This is the outer half of a drone arm's folding joint; it holds the outer tube. Datum: arm axis at the closed faces, x outward, y to the hinge, z up.

- Arm tube: 35 mm outside, along x. Leads pass inside, coiled about 22 mm across.
- Hinge pin: 6 mm, upright, at y = 27, in a fork slot 22 mm high.
- The fork's closed face is 43 mm high and reaches y = -24. Its folded stop leaves the pin at 21 degrees to x. Travel: 138 degrees.
- Lock: an M6 screw along y at x = -8 carries a 30 mm knob with a 16 mm cone, 30 degrees a side. It must draw the faces shut with 1.2 kN.
- Catch: a sprung 4 mm pin, 11 mm from the hinge at 230 degrees from x, reaches down to z = 6.5. It must hold the arm spread and folded.
- Load: 145 N upward, 350 mm out.
- Spray, daily rinsing. 1,200 a year.

The joint carries 145 x 0.35 = 51 N m, so the head meets the fork over its full 43 mm height. I mill it from 6061 and anodise it; 1,200 a year don't call for a casting tool.

A 21.9 mm high eye enters the fork's slot. The flank beside it slopes at 21 degrees, so two such faces meet at 138 degrees. A small sector on the eye has two 4.2 mm holes for the catch, one for each position.

On the lock side an ear, 30 mm wide and about 6 mm thick, slides over the screw by an open slot. Its conical seat lies 0.1 mm outboard of the screw, so the cone pulls the faces together. Beside the seat 103 mm² remain: 12 MPa of plain pull at 1.2 kN. But the open slot makes the ear two hooks, and the cone bends each by 600 N x 10.6 mm = 6.4 N m. At a section modulus of 63 mm³ that would add about 100 MPa in a straight bar. The hook curves tightly round the seat, which raises it about 1.6 times at the inner edge, to 160 MPa. The sum, 172 MPa, is 72% of the 240 MPa at which 6061-T6 yields, so the ear holds.

The tube sits in a slit socket 42 mm deep, closed by one M4 screw. A blind rivet opposite the slit sets its angle and keeps it in. A 28 mm way lets the leads through.

The model, in OpenSCAD:

```openscad
// Fold knuckle.

$fn = 96;
eps = 0.01;

ARM_TUBE = 35;
SCREW = 4;
CLEAR = 4.5;
LEAD_IN = 0.4;
HEAD_ROOM = 8;

// the arm's socket; screw and rivet: from the mouth
SOCKET_OUTSIDE = 41;
SOCKET_LENGTH = 42;
SOCKET_LUG = 16;
SOCKET_REACH = 28;
SOCKET_SCREW_R = 23;
SOCKET_SCREW = 10;
SOCKET_RIVET = 24;
RIVET_HOLE = 4.1;
RIVET_SEAT_D = 8.5;
RIVET_SEAT_DEPTH = 0.5;
LUG_ROOT_R = 6.5;
SLIT_W = 1.5;
SAW_D = 50;
SLIT_PAST = 2;
SLIT_RUN = 16;
SOCKET_PLAY = 0.06;

FOLD_HEAD = 14;
FOLD_H = 43;
FOLD_BACK = 24;
FOLD_CORNER_R = 6;
FOLD_PIVOT = 27;
KNUCKLE_R = 7;
KNUCKLE_H = 22;
KNUCKLE_PLAY = 0.1;
KNUCKLE_ROOT_R = 4.2;
KNUCKLE_ROOM = 11;
FOLD_ANGLE = 138;
FOLD_PIN = 6;
FOLD_WAY = 28;

LOCK_X = -8;
EAR_T = 6;
EAR_W = 30;
EAR_TIP = -18;
EAR_R = 8;
EAR_PLAY = 0.05;
EAR_SLOT = 6.6;
LOCK_SEAT = 16;
LOCK_THROAT = 10.5;
LOCK_CONE = 30;
LOCK_DRAW = 0.1;  // the seat lies LOCK_DRAW outboard of the screw, so the cone draws the faces shut

CATCH_R = 11;
CATCH_ANGLE = 230;
CATCH_HOLE = 4.2;
SECTOR_R = 15.5;
SECTOR_Z = 5;
SECTOR_END = 12;

FOLD_STOP_Y = FOLD_PIVOT + FOLD_HEAD * tan(90 - FOLD_ANGLE / 2);
half = (KNUCKLE_H - KNUCKLE_PLAY) / 2;

// The chamfer of a hole's mouth at z = 0; the hole goes down.
module lead_in(d, size = LEAD_IN) {
    translate([0, 0, -size - 0.1])
        cylinder(h = size + 0.1 + eps, r1 = d / 2 - 0.1, r2 = d / 2 + size + eps);
}

module socket_section() {
    offset(r = -LUG_ROOT_R) offset(delta = LUG_ROOT_R) {
        circle(d = SOCKET_OUTSIDE);
        translate([0, -SOCKET_LUG / 2]) square([SOCKET_REACH, SOCKET_LUG]);
    }
}

// Where the slitting saw stops: toward the lug, and along the socket from its root.
module saw_slit() {
    translate([ARM_TUBE / 2 - SLIT_PAST + SAW_D / 2, 0, SOCKET_LENGTH - SLIT_RUN])
        rotate([90, 0, 0])
            linear_extrude(SLIT_W, center = true) {
                circle(d = SAW_D);
                translate([-SAW_D / 2, 0]) square(SAW_D);
            }
}

// A slit socket that grips a tube: z points to the mouth, x to the lug; the screw goes in along -y.
module tube_socket() {
    bore = ARM_TUBE + SOCKET_PLAY;
    difference() {
        translate([0, 0, -eps]) linear_extrude(SOCKET_LENGTH + eps) socket_section();
        cylinder(h = SOCKET_LENGTH + eps, d = bore);
        translate([0, 0, SOCKET_LENGTH]) lead_in(bore);
        saw_slit();
        translate([SOCKET_SCREW_R, 0, SOCKET_LENGTH - SOCKET_SCREW]) {
            translate([0, SOCKET_LUG / 2, 0])
                rotate([-90, 0, 0]) cylinder(h = SOCKET_OUTSIDE / 2, d = HEAD_ROOM);
            rotate([-90, 0, 0]) cylinder(h = SOCKET_LUG, d = CLEAR);
            rotate([90, 0, 0]) cylinder(h = SOCKET_LUG, d = SCREW);
        }
        translate([RIVET_SEAT_DEPTH - SOCKET_OUTSIDE / 2, 0, SOCKET_LENGTH - SOCKET_RIVET]) {
            rotate([0, -90, 0]) cylinder(h = 2 * RIVET_SEAT_DEPTH, d = RIVET_SEAT_D);
            translate([-eps, 0, 0])
                rotate([0, 90, 0]) cylinder(h = SOCKET_OUTSIDE / 2, d = RIVET_HOLE);
        }
    }
}

// The head from above, with its knuckle; its slanted face is the folded stop.
module fold_plan() {
    offset(r = -KNUCKLE_ROOT_R) offset(delta = KNUCKLE_ROOT_R) {
        polygon([
            [FOLD_HEAD, FOLD_STOP_Y],
            [0, FOLD_PIVOT],
            [0, -FOLD_BACK - EAR_PLAY],
            [EAR_TIP, -FOLD_BACK - EAR_PLAY],
            [EAR_TIP, -FOLD_BACK - EAR_T],
            [FOLD_HEAD, -FOLD_BACK - EAR_T]
        ]);
        translate([0, FOLD_PIVOT]) circle(KNUCKLE_R);
    }
}

// The head along the arm: rounded on the lock's side, with the ear.
module fold_section() {
    hull() {
        for (side = [1, -1])
            translate([FOLD_CORNER_R - FOLD_BACK, side * (FOLD_H / 2 - FOLD_CORNER_R)])
                circle(FOLD_CORNER_R);
        translate([0, -FOLD_H / 2]) square([FOLD_PIVOT + 2 * KNUCKLE_R, FOLD_H]);
    }
    translate([-FOLD_BACK, 0]) square([2 * EAR_T, EAR_W], center = true);
}

// The head from the lock's side: the ear's tip is rounded.
module ear_section() {
    hull()
        for (side = [1, -1])
            translate([EAR_TIP + EAR_R, side * (EAR_W / 2 - EAR_R)]) circle(EAR_R);
    translate([EAR_TIP + EAR_R, -FOLD_H / 2]) square([2 * FOLD_HEAD, FOLD_H]);
}

module fold_head() {
    difference() {
        intersection() {
            linear_extrude(FOLD_H, center = true) fold_plan();
            rotate([90, 0, 90]) linear_extrude(4 * FOLD_HEAD, center = true) fold_section();
            rotate([90, 0, 0]) linear_extrude(4 * FOLD_BACK, center = true) ear_section();
        }
        translate([0, FOLD_PIVOT, half]) cylinder(h = FOLD_H, r = KNUCKLE_ROOM);
        translate([0, FOLD_PIVOT, -half - FOLD_H]) cylinder(h = FOLD_H, r = KNUCKLE_ROOM);
    }
}

// The plate on the knuckle's eye that has the catch's two holes.
module catch_sector() {
    translate([0, 0, SECTOR_Z])
        linear_extrude(half - SECTOR_Z)
            intersection() {
                translate([0, FOLD_PIVOT]) circle(SECTOR_R);
                translate([-SECTOR_R - 1, SECTOR_END])
                    square([SECTOR_R + 1 + FOLD_HEAD, 2 * FOLD_PIVOT - SECTOR_END]);
            }
}

module catch_holes() {
    for (turned = [0, FOLD_ANGLE])
        translate([0, FOLD_PIVOT, 0])
            rotate([0, 0, CATCH_ANGLE - turned])
                translate([CATCH_R, 0, 0]) cylinder(h = half + eps, d = CATCH_HOLE);
}

// The ear's open slot, with the conical seat of the lock.
module lock_cuts() {
    translate([0, -FOLD_BACK, 0])
        rotate([90, 0, 0])
            linear_extrude(EAR_T + eps)
                hull()
                    for (x = [LOCK_X, 2 * EAR_TIP - LOCK_X])
                        translate([x, 0]) circle(d = EAR_SLOT);
    translate([LOCK_X + LOCK_DRAW, -FOLD_BACK - EAR_T - eps, 0])
        rotate([-90, 0, 0]) {
            cylinder(
                h = EAR_T + eps,
                r1 = LOCK_SEAT / 2 + eps * tan(LOCK_CONE),
                r2 = LOCK_SEAT / 2 - EAR_T * tan(LOCK_CONE)
            );
            cylinder(h = EAR_T + 1 + eps, d = LOCK_THROAT);
        }
}

module pin_hole() {
    translate([0, FOLD_PIVOT, 0]) {
        cylinder(h = 2 * half + 2 * eps, d = FOLD_PIN, center = true);
        translate([0, 0, half]) lead_in(FOLD_PIN);
    }
}

difference() {
    union() {
        fold_head();
        catch_sector();
        translate([FOLD_HEAD, 0, 0]) rotate([90, 0, 90]) tube_socket();
    }
    catch_holes();
    lock_cuts();
    translate([FOLD_HEAD + eps, 0, 0])
        rotate([0, -90, 0]) cylinder(h = 2 * FOLD_HEAD + eps, d = FOLD_WAY);
    pin_hole();
}
```
